The float covers the deck of an underwater vehicle and must lift at least 3 kg at 150 m, in fresh or sea water. From the deck's centre (x sideways, y aft, heights above the deck), the deck ends at y = ±282 and side plates stand at x = ±213 and rise to 69 mm, but only to the deck's top between y = ±90. M5 screws rise at x = ±196, y = −262 and 265, into glued aluminium inserts, 14 mm across and 20 mm long. Two thruster ducts, 103 mm across, stand 57 mm high at x = ±169, y = 0, and need free flow. A 110 mm hull tube with its axis 30 mm below the deck carries a 128 mm ring and a dome ahead of y = −204; its saddles at y = ±65 rise 55 mm. A lifting bar, 16 × 178 mm, tops out at 75 mm, with an eye above it. Lamps 41 mm across face forward at x = ±143, centred 12 mm up; they dip 20°, and their tails rise to 46 mm. Trapped air must escape. 50 a year.

Lift at 15 bar calls for a solid that doesn't crush, so I use rigid closed-cell foam of 200 kg/m³ under a polyurethane coat. At 50 a year it is milled from block rather than moulded.

The float is 424 × 564 × 80 mm, with 1 mm free at each side plate for the coat and for the deck's shrinking in cold water. About 4.2 litres of foam give 4.2 × 0.8 = 3.4 kg of lift.

Wells of 90 mm radius, with rounded lips, open over the ducts. A notch 124 mm wide clears the ring and dome, and two arches clear the lamps.

Inside, a flooded room clears tube and saddles. It has 10 mm walls, a roof of 12 to 17 mm, and two piers that carry the after roof on the deck. The bays at the bow have a roof of 10 to 19 mm, and 7 mm ribs between them. Most inner corners have an 11 mm radius for a long cutter. Eleven 8 mm vents, and the slot for the eye, let the air out. Three leave through the stern, and eight go up through the roof at x = ±190. Six of these eight stand at the ends of the ceiling levels, at y = −174, −134 and 159. In the float's sides they would open against the side plates, with less than 1 mm free once the coat is on, and with its nose up the float would hold air. The other two, at y = −235, serve the outer bays at the bow, which are closed ahead, and with the nose 30° up would otherwise hold about 20 ml each.

The model, in build123d:

```python
"""Float. x and y are the brief's; z = 0 lies 224 mm below the deck's top, on which the float stands."""

import functools
from build123d import *

SHEET = 12
INNER = 213  # from the centre plane to each side plate
DECK_Z = 212
DECK_TOP = DECK_Z + SHEET
BOW, STERN = -282, 282  # ends of deck and float
FLOAT_TOP, FLOAT_BOW_TOP, FLOAT_STERN_TOP, FLOAT_FLAT = 304, 281, 297, 112
FLOAT_HALF, FLOAT_EDGE, FLOAT_CORNER = INNER - 1, 5, 7  # the gap takes its coat, and the deck's shrinking in cold water
WELL_R, WELL_LIP = 90, 18  # the cut-outs over the vertical thrusters
NOTCH, NOTCH_Y, NOTCH_MOUTH, NOTCH_CORNER = 62, -200, 20, 14
ARCH_R, ARCH_Z, ARCH_EDGE = 29, 242, 3
EYE_SLOT = (21, 188, 6.5)
FLOAT_WALL, HOLLOW_CORNER = 10, 11  # the flooded room for hull, saddles and cables
FLOAT_CEILING, HIGH_ROOM, END_CEILING = 291, (-150, 175), 286  # its ceiling steps down with the crown, and leaves a roof of 12 to 17
PIER, PIER_AT = (30, 20), (78, 139)  # two piers carry the after roof on the deck
VENT_D, VENT_DROP, STERN_VENTS = 8, 3, (-150, 0, 150)  # air leaves at both ends of each level of the ceiling
ROOF_VENT_X, BAY_VENT_Y = 190, -235  # through the roof, as the side plates cover the float's sides; the outer bays have vents of their own
BOW_WALL, BAY_CEILING, BAY_STEP_Y, BAY_HIGH = 20, 274, -232, 280  # the bays for the lamps
TUNNEL_R = 58
INSERT_X, INSERT_Y = 196, (-262, 265)
INSERTS = [(s * INSERT_X, y) for s in (-1, 1) for y in INSERT_Y]
INSERT_D, INSERT_L, INSERT_PAD = 14, 20, 15
HULL_Z = 194
HEAVE_X = 169
LAMP_X = 143
DOWN = (Align.CENTER, Align.CENTER, Align.MAX)
CUT = Mode.SUBTRACT


def shape(points, plane=Plane.XY, soften=fillet):
    """A polygon; a third number rounds that corner."""
    if sum(a[0] * b[1] - a[1] * b[0] for a, b in zip(points, points[1:] + points[:1])) < 0:
        points = points[::-1]
    with BuildSketch(plane) as sketch:
        Polygon(*[p[:2] for p in points], align=None)
        for x, y, size in (p for p in points if len(p) > 2):
            soften(sketch.vertices().sort_by_distance((x, y, 0))[0], size)
    return sketch.sketch


def flipped(points):
    return [(-p[0], *p[1:]) for p in points]


def both_sides(points):
    return points + flipped(points)[::-1]


def facing(point, z, x=None):
    return Location(Plane(origin=point, x_dir=x, z_dir=z))


def drill(places, d, depth, point=False):
    """Holes down each place's -z; a blind one ends in the drill's point."""
    with Locations(*places):
        Cylinder(d / 2, depth, align=DOWN, mode=CUT)
        if point:
            with Locations((0, 0, -depth)):
                Cone(0, d / 2, 0.3 * d, align=DOWN, mode=CUT)


def float_crown():
    """The float seen from the side."""
    with BuildSketch(Plane.YZ) as crown:
        with BuildLine():
            Polyline((BOW, FLOAT_BOW_TOP), (BOW, DECK_TOP), (STERN, DECK_TOP), (STERN, FLOAT_STERN_TOP))
            TangentArc((FLOAT_FLAT, FLOAT_TOP), (STERN, FLOAT_STERN_TOP), tangent=(1, 0))
            TangentArc((-FLOAT_FLAT, FLOAT_TOP), (BOW, FLOAT_BOW_TOP), tangent=(-1, 0))
            Line((-FLOAT_FLAT, FLOAT_TOP), (FLOAT_FLAT, FLOAT_TOP))
        make_face()
    return crown.sketch


def float_well():
    """The room over the right vertical thruster, flared at the top."""
    lip = [(0, DECK_TOP - 1), (WELL_R, DECK_TOP - 1), (WELL_R, FLOAT_TOP, WELL_LIP), (WELL_R + WELL_LIP + 1, FLOAT_TOP), (WELL_R + WELL_LIP + 1, FLOAT_TOP + 1), (0, FLOAT_TOP + 1)]
    across = Plane.YZ.offset(HEAVE_X)
    with BuildPart() as well:
        revolve(shape(lip, across), Axis((HEAVE_X, 0, 0), (0, 0, 1)), 180)
        extrude(shape(both_sides(lip[1:-1]), across), WELL_R, dir=(1, 0, 0))
    return well.part


ROOM_SIDE, ROOM_FRONT, ROOM_REAR, PAD_X = FLOAT_HALF - FLOAT_WALL, NOTCH_Y + FLOAT_WALL, STERN - FLOAT_WALL, INSERT_X - INSERT_PAD
RIB = 7  # the outer side of each arch runs on as a rib
LAMP_BAY, OUTER_BAY = (NOTCH + FLOAT_WALL, LAMP_X + ARCH_R), (LAMP_X + ARCH_R + RIB, ROOM_SIDE)
FLOAT_BAYS = [([(s * x0, y, HOLLOW_CORNER), (s * x1, y, HOLLOW_CORNER), (s * x1, ROOM_FRONT + 2 * HOLLOW_CORNER), (s * x0, ROOM_FRONT + 2 * HOLLOW_CORNER)], ceiling)
              for (x0, x1), y, ceiling in ((LAMP_BAY, BOW + BOW_WALL, BAY_CEILING), (LAMP_BAY, BAY_STEP_Y, BAY_HIGH), (OUTER_BAY, INSERT_Y[0] + INSERT_PAD, BAY_HIGH)) for s in (-1, 1)]


def float_room(high=False):
    """The flooded room's plan, or that of its middle, where the ceiling is higher."""
    ring = WELL_R + FLOAT_WALL
    stern = [(ROOM_SIDE, INSERT_Y[1] - INSERT_PAD, HOLLOW_CORNER), (PAD_X, INSERT_Y[1] - INSERT_PAD, 8), (PAD_X, ROOM_REAR, HOLLOW_CORNER)]
    half = [(ROOM_SIDE, HIGH_ROOM[0] if high else ROOM_FRONT, HOLLOW_CORNER), (ROOM_SIDE, -ring, HOLLOW_CORNER), (HEAVE_X, -ring), (HEAVE_X, ring), (ROOM_SIDE, ring, HOLLOW_CORNER),
            *([(ROOM_SIDE, HIGH_ROOM[1], HOLLOW_CORNER)] if high else stern)]
    with BuildSketch(Plane.XY.offset(DECK_TOP)) as room:
        add(shape(both_sides(half)))
        with Locations((HEAVE_X, 0), (-HEAVE_X, 0)):
            Circle(ring, mode=CUT)
        with Locations(PIER_AT, *flipped([PIER_AT])):
            SlotOverall(*PIER, rotation=90, mode=CUT)
    return room.sketch


VENT_IN, VENT_L = HOLLOW_CORNER + VENT_D / 2 + 1, FLOAT_WALL + 2
ROOF_VENTS = [(s * ROOF_VENT_X, y, FLOAT_TOP) for s in (-1, 1) for y in (BAY_VENT_Y, ROOM_FRONT + VENT_IN, HIGH_ROOM[0] + VENT_IN, HIGH_ROOM[1] - VENT_IN)]
VENTS = [facing((x, STERN, END_CEILING - VENT_DROP), (0, 1, 0)) for x in STERN_VENTS]


@functools.cache
def make_float():
    """Rigid closed-cell buoyancy foam, under a yellow polyurethane coat."""
    plan = both_sides([(NOTCH, NOTCH_Y, NOTCH_CORNER), (NOTCH, BOW, NOTCH_MOUTH), (FLOAT_HALF, BOW, FLOAT_CORNER), (FLOAT_HALF, STERN, FLOAT_CORNER)])
    with BuildPart() as cover:
        extrude(float_crown(), INNER, both=True)
        extrude(shape(plan), FLOAT_TOP + 1, mode=Mode.INTERSECT)
        add([float_well(), float_well().mirror(Plane.YZ)], mode=CUT)
        rim = [e for f in cover.faces() if abs(f.normal_at().Z) < 1e-3 and (abs(f.center().Y) > WELL_R + 1) for e in f.edges()]
        fillet([e for e in rim if e.center().Z > FLOAT_BOW_TOP - 1 or (abs(abs(e.center().Y) - WELL_R) < 0.1 and e.center().Z > DECK_TOP + 1)], FLOAT_EDGE)
        with BuildSketch(Plane.XZ.offset(-BOW)):  # lamp arches
            with Locations((LAMP_X, DECK_TOP), (-LAMP_X, DECK_TOP)):
                SlotCenterToCenter(2 * (ARCH_Z - DECK_TOP), 2 * ARCH_R, rotation=90)
        extrude(amount=-BOW_WALL - HOLLOW_CORNER, mode=CUT)
        fillet([e for e in cover.edges() if abs(e.center().Y - BOW) < 0.01 and abs(abs(e.center().X) - LAMP_X) < ARCH_R + 0.1 and e.center().Z < ARCH_Z + ARCH_R + 1], ARCH_EDGE)
        drill([facing((0, NOTCH_Y - 1, HULL_Z), (0, -1, 0))], 2 * TUNNEL_R, FLOAT_WALL + 2)
        extrude(float_room(), END_CEILING - DECK_TOP, mode=CUT)
        extrude(float_room(True), FLOAT_CEILING - DECK_TOP, mode=CUT)
        for bay, ceiling in FLOAT_BAYS:
            extrude(shape(bay, Plane.XY.offset(DECK_TOP)), ceiling - DECK_TOP, mode=CUT)
        with BuildSketch(Plane.XY.offset(FLOAT_TOP)):
            RectangleRounded(*EYE_SLOT)  # it also lets the air out of the room
        extrude(amount=DECK_TOP - FLOAT_TOP, mode=CUT)
        drill([facing((*p, DECK_TOP), (0, 0, -1)) for p in INSERTS], INSERT_D + 0.2, INSERT_L + 0.5)
        drill(VENTS, VENT_D, VENT_L, point=True)
        drill(ROOF_VENTS, VENT_D, FLOAT_TOP - DECK_TOP)  # under the roof they meet only the flooded room
    return cover.part


result = make_float()
```
